- Closes the sloping rear opening of a welding robot's foot and carries all its connectors. 1,000 a year.
- Datum: centre of the sloping face, x sideways, y up the slope. The opening is 156 mm wide and runs from y -70 to 76; M5 threads wait at (±86, ±86).
- Power socket at (-42, 22): needs a 35 x 65 mm window and four M4 screws, 32 x 83 apart.
- Two 20 mm round sockets at (8, -42) and (-34, -42), a 20 mm push button at (62, -5) and a 12 mm air fitting at (-62, -42), each held by a nut behind.
- A cable post is screwed on from outside with two M6 at (12, -9) and (12, 19). It brings a bending moment of 18 N m, up to 0.9 kN of pull on a screw.
- Indoors, with spatter and dust.

This is a flat panel full of holes, so it is laser cut from S235 and painted. The post decides the thickness. It should come off without opening the foot, so its screws need threads in the plate itself. At 6.35 mm an M6 gets six turns for 0.9 kN. The plate hardly notices the moment: 18,000 / (105 x 6.35² / 6) = 26 MPa at the weakest section, through the window and the socket below it.

The outline is 190 mm square with 6 mm corners. That overlaps the opening by 17 mm at the sides and leaves 9 mm from the corner screws to the edge. The laser cuts the window, the round holes with 0.3 mm of play, and the 5.5 mm corner holes. Only the two M6 and four M4 holes are drilled and tapped afterwards. Between the round openings at least 11.7 mm is left.

The model, in build123d:

```python
"""Connector plate."""

from collections import namedtuple
from build123d import *

EDGE = 0.5  # lead-in chamfer
PITCH = {3: 0.5, 4: 0.7, 5: 0.8, 6: 1, 8: 1.25, 10: 1.5, 12: 1.5, 16: 2, 17: 1, 20: 1.5, 32: 1.5, 33: 2, 60: 2}
CLEAR = {3: 3.4, 4: 4.5, 5: 5.5, 6: 6.6, 8: 9, 10: 11, 16: 18}
THICK_PLATE = 6.35


def corners(x, y):
    return [(x, y), (-x, y), (-x, -y), (x, -y)]


def top(z):
    return Pos(0, 0, z)


Cut = namedtuple("Cut", "kind face points d depth through", defaults=[0, False])
DRILL_POINT = 0.18  # height of a 140 degree point, in diameters


def drill_depth(cut):
    return cut.depth + (0 if cut.through else {"tap": 2 * PITCH.get(cut.d, 0), "ream": 1}.get(cut.kind, 0))


def drill_size(cut):
    if cut.kind in ("ream", "dowel"):
        return round(cut.d - 0.2, 1) if cut.d < 13 else round(cut.d) - 0.5
    return round(cut.d - PITCH[cut.d] + 0.01, 1) if cut.kind == "tap" else cut.d


def revolved(points):
    with BuildPart() as part:
        with BuildSketch(Plane.XZ):
            Polygon(*points, align=None)
        revolve(axis=Axis.Z)
    return part.part


def hole_shape(cut):
    r, core, end = cut.d / 2, drill_size(cut) / 2, -drill_depth(cut)
    if cut.kind == "sink":
        return revolved([(0, 0), (r, 0), (0, -r)])
    if cut.kind == "dowel":
        return revolved([(0, 0), (r, 0), (r, end), (core, end), (0, end - 0.6 * core)])
    mouth = [(0, 0), (r + EDGE, 0), (r, -EDGE)] if cut.kind == "bore" else [(0, 0), (r, 0)]
    if cut.through or cut.kind in ("bore", "mill"):
        return revolved([*mouth, (r, end), (0, end)])
    step = [(r, -cut.depth), (core, -cut.depth)] if core < r else []
    return revolved([*mouth, *step, (core, end), (0, end - 2 * core * DRILL_POINT)])


def holes(cuts):
    for cut in cuts:
        with Locations(*places(cut)):
            add(hole_shape(cut), mode=Mode.SUBTRACT)


def places(cut, lift=0):
    return [cut.face * Pos(x, y, lift) for x, y in cut.points]


PLATE_SCREWS = corners(86, 86)
POWER_AT, SIGNAL_AT, USER_AT, AIR_AT, BUTTON_AT = (-42, 22), (8, -42), (-34, -42), (-62, -42), (62, -5)
POWER_CUTOUT, POWER_PITCH = (35, 65), (32, 83)  # Han 10B, the housing of the 42-pin insert
SOCKET_D = 20
AIR_D = 12
POST_SCREWS = [(12, -9), (12, 19)]
CONNECTOR_CUTS = [Cut("tap", top(THICK_PLATE), POST_SCREWS, 6, THICK_PLATE, True)]


def connector_plate_outline():
    with BuildSketch() as sketch:
        RectangleRounded(190, 190, 6)
        with Locations(POWER_AT):
            Rectangle(*POWER_CUTOUT, mode=Mode.SUBTRACT)
        for points, d in ((PLATE_SCREWS, CLEAR[5]), ([SIGNAL_AT, USER_AT, BUTTON_AT], SOCKET_D + 0.3), ([AIR_AT], AIR_D + 0.3)):
            with Locations(*points):
                Circle(d / 2, mode=Mode.SUBTRACT)
    return sketch.sketch


POWER_SCREWS = [(POWER_AT[0] + x, POWER_AT[1] + y) for x, y in corners(POWER_PITCH[0] / 2, POWER_PITCH[1] / 2)]
CONNECTOR_CUTS.append(Cut("tap", top(THICK_PLATE), POWER_SCREWS, 4, THICK_PLATE, True))

with BuildPart() as part:
    extrude(connector_plate_outline(), THICK_PLATE)
    holes(CONNECTOR_CUTS)

result = part.part
```
